Between motor and worm our little robot needs a first reduction of 1.6 to 1. You design the driven gear.

The driver is an acetal pinion: 10 teeth, module 0.5, 20 degrees, profile shift +0.3, at 6.65 centres. It turns at 7,000 rpm with 0.59 N·mm, or 1.5 N·mm stalled.

Take the front bush's thrust face as datum and measure rearward. The pinion's teeth run from 1.2 to 5.7. The gear sits on a shaft seat, turned to 3.02 and then knurled, that runs from 0.2 to 4.7 and ends at a 4 mm collar. The gear's front end also limits the shaft's forward travel against the bush, whose flange is 5 across. The room is a greased bore 10 across and 6 long. One is needed a year.

Ten teeth times 1.6 gives 16. At module 0.5 the plain centre distance is 6.5, and the pinion's shift adds 0.15. That makes the given 6.65, so this gear needs no shift of its own. Its tips measure 9.0, which leaves 0.5 all round in the room.

I hob it in PA6, because unlike plastics wear each other less than acetal on acetal. Stalled, the tooth force is only 2.4 N·mm / 4 mm = 0.6 N, so a face of 3 mm is ample. It lies wholly within the pinion's length.

A hub of 5 mm diameter and 1.5 mm length fills the rest of the seat. It brings the press fit to 4.2 mm, the seat's 4.5 less the 0.3 lead-in, and its end face meets the bush's flange after 0.2 of play. The bore is 3.0 on a seat of 3.02 before knurling, with a lead-in at the hub end.

CAD program (FreeCAD, mm):

```python
"""Lay gear. Its hub is the worm shaft's front thrust face.

z = 0 is the toothed end, which meets the collar 4.7 behind the front bush's thrust face; +z points forward.
"""

import FreeCAD as App
import Part
from FreeCAD import Vector
from math import acos, cos, degrees, pi, radians, sin, tan

lead_in = 0.3
gear_bore = 3
module, pressure, backlash = 0.5, 20, 0.06
lay_teeth = 16
lay_gear_w = 3
gear_hub_d = 5
lay_hub_l = 1.5
DOWN = Vector(0, 0, -1)


def mouth(at, along, d, size=lead_in):
    """The lead-in chamfer of a bore that starts at a point."""
    return Part.makeCone(d / 2 + size, d / 2 - size, 2 * size, at, along)


def polar(r, angle):
    return r * cos(radians(angle)), r * sin(radians(angle))


def tip_d(teeth, shift=0):
    return module * (teeth + 2 + 2 * shift)


def spline(points):
    curve = Part.BSplineCurve()
    curve.interpolate(points)
    return curve.toShape()


def gear_outline(teeth, shift=0):
    """Involute teeth, the first one on +x."""
    pitch, tip = teeth * module / 2, tip_d(teeth, shift) / 2
    base, root = pitch * cos(radians(pressure)), tip - 2.25 * module
    involute = lambda r: tan(acos(base / r)) - acos(base / r)
    thick = module * (pi / 2 + 2 * shift * tan(radians(pressure))) - backlash
    half = lambda r: degrees(thick / (2 * pitch) + involute(pitch) - involute(max(r, base)))
    start = max(base, root)
    radii = [start + (tip - start) * k / 4 for k in range(5)]
    edges = []
    for k in range(teeth):
        at = lambda r, turn: Vector(*polar(r, k * 360 / teeth + turn), 0)
        if start > root:
            edges.append(Part.LineSegment(at(root, -half(root)), at(start, -half(start))).toShape())
        edges.append(spline([at(r, -half(r)) for r in radii]))
        edges.append(Part.Arc(at(tip, -half(tip)), at(tip, 0), at(tip, half(tip))).toShape())
        edges.append(spline([at(r, half(r)) for r in reversed(radii)]))
        if start > root:
            edges.append(Part.LineSegment(at(start, half(start)), at(root, half(root))).toShape())
        edges.append(Part.Arc(at(root, half(root)), at(root, 180 / teeth), at(root, 360 / teeth - half(root))).toShape())
    return Part.Face(Part.Wire(edges))


gear = gear_outline(lay_teeth).extrude(Vector(0, 0, lay_gear_w))
gear = gear.fuse(Part.makeCylinder(gear_hub_d / 2, lay_gear_w + lay_hub_l)).removeSplitter()
gear = gear.cut(Part.makeCylinder(gear_bore / 2, lay_gear_w + lay_hub_l))
gear = gear.cut(mouth(Vector(0, 0, lay_gear_w + lay_hub_l), DOWN, gear_bore))

result = gear.removeSplitter()
Part.show(result)
```
